- Carries a toy aircraft's propeller and links it to its gearwheel.
- Datum: the upper face of the upper bearing, on the axis, z up.
- Two ball bearings, bore 2, inner ring 2.9 outside; their outer faces are at z 0 and z −17.2. The shaft must slip through both by hand.
- Gearwheel: a plastic hub with a 1.82 bore, pressed on from below between z −17.25 and z −20.6. It must not turn or creep off.
- Propeller: a hexagon seat 3.06 across flats from z 9.3 to z 13.3, with a 1 mm floor above it, held by an M1.6 x 4 screw from the top.
- 7 mN m and 0.65 N of upward pull at up to 7,500 rpm; at rest the propeller's weight bears down.
- Dry air.
- 400,000 a year.

At 400,000 a year, cold heading beats turning: a soft steel wire is formed in a die with almost no waste, and only the journal and the screw hole are machined afterwards.

From the top there is a hexagon 3 mm across flats and 6 mm long, then a 2.9 mm collar whose shoulder rests on the upper inner ring. Below that is the journal, then 3.4 mm of knurl for the wheel. The knurl is 1.9 mm across, smaller than the journal, so it passes through both bearings before the wheel goes on.

The journal is ground to 1.98 mm, +0/−0.005. Ground to 1.99 mm it would be too big: 3 µm of nickel a side would make it 1.996 mm, while the bearing's 2 mm bore may be as small as 1.992 mm, so some shafts would jam by 0.004 mm. From 1.98 mm, the same nickel makes it 1.986 mm at most, and it slips through with 0.006 mm to spare.

The end is tapped M1.6 for 4.2 mm, enough for the 3 mm of screw that gets past the propeller's floor. Torsion is small: 16 x 7 / (π x 1.9³) = 5 MPa, so soft steel is enough.

The model, in build123d:

```python
"""Rotor shaft."""

import math
from functools import cache
from build123d import *

BOSS_DRAFT = 0.6
DECK_TOP = 13
GEAR_Z = -7.6
BEARING_BORE = 2
BEARING_RING = 2.9
JOURNAL_D = BEARING_BORE - 0.02  # as ground, +0/-0.005: with 3 µm of nickel a side it still slips through a bearing bore of 1.992
SHAFT_FOOT, KNURL_D, KNURL_L = GEAR_Z - 0.3, 1.9, 3.4
HEX_AF, HEX_L, SHAFT_TOP = 3, 6, 26.3
HUB_SCREW, HUB_TAP_DRILL, HUB_TAP_L = 1.6, 1.25, 4.2
ON = (Align.CENTER, Align.CENTER, Align.MIN)
UNDER = (Align.CENTER, Align.CENTER, Align.MAX)
CUT = Mode.SUBTRACT


def tan(degrees):
    return math.tan(math.radians(degrees))


def post(radius, root, tip, draft=BOSS_DRAFT, mode=Mode.ADD):
    """A round boss or cored hole along z: that radius at its tip, wider by the draft at its root."""
    length, wide = abs(tip - root), radius + abs(tip - root) * tan(draft)
    with Locations((0, 0, min(root, tip))):
        if draft:
            Cone(*((wide, radius) if root < tip else (radius, wide)), length, align=ON, mode=mode)
        else:
            Cylinder(radius, length, align=ON, mode=mode)


@cache
def make_rotor_shaft():
    """Its shoulder lies on z = 0."""
    foot, top = SHAFT_FOOT - DECK_TOP, SHAFT_TOP - DECK_TOP
    with BuildPart() as shaft:
        with BuildSketch(Plane.XZ):
            Polygon((0, foot), (KNURL_D / 2 - 0.2, foot), (KNURL_D / 2, foot + 0.3), (KNURL_D / 2, foot + KNURL_L - 0.15), (JOURNAL_D / 2, foot + KNURL_L), (JOURNAL_D / 2, 0), (BEARING_RING / 2, 0), (BEARING_RING / 2, top - HEX_L), (0, top - HEX_L), align=None)
        revolve(axis=Axis.Z)
        with BuildSketch(Plane.XY.offset(top)):
            RegularPolygon(HEX_AF / 2, 6, major_radius=False)
        extrude(amount=-HEX_L)
        with Locations((0, 0, top)):
            Cone(HEX_AF / 2 + (top - foot) * tan(30), HEX_AF / 2 - 0.1, top - foot, align=UNDER, mode=Mode.INTERSECT)
        post(HUB_SCREW / 2, top, top - HUB_TAP_L, 0, CUT)
        post(HUB_TAP_DRILL / 2, top, top - HUB_TAP_L - 1, 0, CUT)
    return shaft.part


result = make_rotor_shaft()
```
